- Last wheel in the train of a spring-driven automaton. The wheel drives the worm, which spins the speed governor.
- It turns at 144 rpm and must give 1,728 rpm.
- Worm: three starts, right-hand, normal module 0.5, lead angle 27°, pitch diameter 3.3 mm. Its axis is square to the wheel's and 11.75 mm from it.
- Seat: a steel arbor ground to 3.03 mm, with a shoulder on one side.
- The worm's bearing posts limit the wheel to a radius of 11.4 mm.
- Torque on the arbor is at most 10.4 mN m.
- The train must start by itself from any position.
- 200 a year, with no tooling budget for this part.

Twelve to one on a three-start worm asks for 36 teeth. With the worm's lead at 27° and the axes square, the wheel's teeth must slant by the same 27°, right-handed. That makes the pitch diameter 0.5 × 36 / cos 27° = 20.2 mm and the tip 21.2 mm, which passes the bearing posts.

The tooth load is small: 10.4 mN m over 10.1 mm is 1 N. A width of 2 mm is ample, and it lets me hob plain slanted teeth instead of a throated rim. I thin the teeth by 0.12 mm for backlash, because a tight spot would stop a train that has so little torque here.

Brass runs well against a steel worm. The blank is laser-cut, the bore reamed to 3 mm for a press fit of 0.03 mm, and the teeth hobbed from that bore. Four 4 mm holes lighten the web.

The part in CadQuery (millimetres):

```python
"""Worm wheel."""

import math
import cadquery as cq


def polar(r, angle, about=(0, 0)):
    return about[0] + r * math.cos(math.radians(angle)), about[1] + r * math.sin(math.radians(angle))


ARBOR_D = 3
WORM_WHEEL = (0.5, 36, 0)
WORM_HELIX = 27
BACKLASH = 0.06
WORM_WHEEL_T = 2
WORM_MODULE = WORM_WHEEL[0] / math.cos(math.radians(WORM_HELIX))


def tip_d(gear, helix=0):
    module, count, shift = gear
    return module * (count / math.cos(math.radians(helix)) + 2 + 2 * shift)


def teeth(gear, helix=0, backlash=BACKLASH):
    """An involute gear of 20 degrees, with a tooth on +x."""
    module, count, shift = gear
    slant = math.cos(math.radians(helix))
    pitch_r, pressure = module * count / slant / 2, math.atan(math.tan(math.radians(20)) / slant)
    base_r, tip_r, root_r = pitch_r * math.cos(pressure), tip_d(gear, helix) / 2, pitch_r - module * (1.25 - shift)
    thick = (module * (math.pi / 2 + 2 * shift * math.tan(math.radians(20))) / slant - backlash) / 2 / pitch_r

    def on(r, side, k):
        angle = math.acos(min(base_r / r, 1))
        flank = math.degrees(thick + math.tan(pressure) - pressure - math.tan(angle) + angle)
        return polar(r, k * 360 / count + side * flank)

    middle = root_r + 0.4 * (tip_r - root_r)
    outline = cq.Workplane("XY").moveTo(*on(root_r, -1, 0))
    for k in range(count):
        if k > 0:
            outline = outline.lineTo(*on(root_r, -1, k))
        outline = (
            outline.threePointArc(on(middle, -1, k), on(tip_r, -1, k))
            .threePointArc(on(tip_r, 0, k), on(tip_r, 1, k))
            .threePointArc(on(middle, 1, k), on(root_r, 1, k))
        )
    return outline.close()


WORM_WHEEL_HOLES, WORM_WHEEL_HOLE = [polar(5.8, angle) for angle in range(0, 360, 90)], 4
WORM_WHEEL_TWIST = math.degrees(WORM_WHEEL_T * math.tan(math.radians(WORM_HELIX)) / (WORM_MODULE * WORM_WHEEL[1] / 2))

result = (
    teeth(WORM_WHEEL, WORM_HELIX, 2 * BACKLASH)
    .twistExtrude(WORM_WHEEL_T, WORM_WHEEL_TWIST)
    .faces(">Z")
    .workplane(origin=(0, 0, 0))
    .hole(ARBOR_D)
    .pushPoints(WORM_WHEEL_HOLES)
    .hole(WORM_WHEEL_HOLE)
)
```
